On each side of a glazing robot a stabiliser arm swings about an upright 25 mm pin, and this is the upper of the two plates that join arm and pin. Measure from the pin's axis, x along the arm. The arm's end plate starts at x = 62. A spring plunger with an M16 x 1.5 thread locks the arm at x = 45. The pin's 42 mm head must turn with the arm; its notch, at x = 20.5, fits over the head of an M6 screw. With the arm spread, and only then, a 12 mm inductive switch of 4 mm range must see steel. Its face is centred at x = -34, 21 mm to one side, and looks along the arm within 5°. The machine's lean can press this plate against the pin with 90 kN. 400 a year.

Everything is in one plane, so the lug is a laser-cut plate, tapped afterwards. I use 15 mm S355. Between pin and arm it is 56 mm wide, and at the plunger's thread 90 kN / (40 × 15 mm²) gives 150 MPa. Bearing on the pin is 90 kN / (25 × 15 mm²) = 240 MPa, below yield.

The thickness also gives the plunger ten turns of thread, so it needs no boss. The M6 hole for the pin's stop screw lies on the same centre line.

Round the pin the plate has a radius of 28 mm. That edge would stay more than 10 mm from the switch, out of its range. A flat heel, 14 mm wide and 34 mm from the axis, closes the gap to 2 mm, and it swings away as soon as the arm folds.

The pin's hole is reamed through both lugs after welding, so that they line up.

The part in CadQuery (millimetres):

```python
"""Upper lug."""

import math
import cadquery as cq

HEAVY = 15
SWITCH_D = 12
STAB_SPREAD = 5
STAB_ROOT = 62
STAB_LOCK_R = 45
STAB_PIN_STOP = 20.5
STAB_SWITCH, STAB_HEEL = (18, 23), 34  # from the hinge's middle: the switch, along the machine and up, and the heel that faces it when the arm is spread
LOCK_THREAD = 16
LINK_PIN = 25
SIDES = (-1, 1)
EYE_R = 28


def sin(a):
    return math.sin(math.radians(a))


def cos(a):
    return math.cos(math.radians(a))


def polar(r, a):
    return r * cos(a), r * sin(a)


def turned(p, a):
    return p[0] * cos(a) - p[1] * sin(a), p[0] * sin(a) + p[1] * cos(a)


heel = [turned((STAB_SWITCH[0] + s * (SWITCH_D / 2 + 1), -STAB_HEEL), STAB_SPREAD - 90) for s in SIDES]

# the round eye runs from its top to where the line to the heel leaves it at a tangent
leave = (math.degrees(math.atan2(heel[0][1], heel[0][0]) - math.acos(EYE_R / math.hypot(*heel[0])))) % 360

result = (
    cq.Workplane("XY")
    .moveTo(0, EYE_R)
    .threePointArc(polar(EYE_R, (90 + leave) / 2), polar(EYE_R, leave))
    .lineTo(*heel[0])
    .lineTo(*heel[1])
    .lineTo(STAB_ROOT, -EYE_R)
    .lineTo(STAB_ROOT, EYE_R)
    .close()
    .extrude(HEAVY)
    .faces(">Z")
    .workplane(origin=(0, 0, HEAVY))
    .pushPoints([(0, 0)])
    .hole(LINK_PIN)
    .pushPoints([(STAB_LOCK_R, 0)])
    .hole(LOCK_THREAD)
    .pushPoints([(STAB_PIN_STOP, 0)])
    .hole(6)
)
```
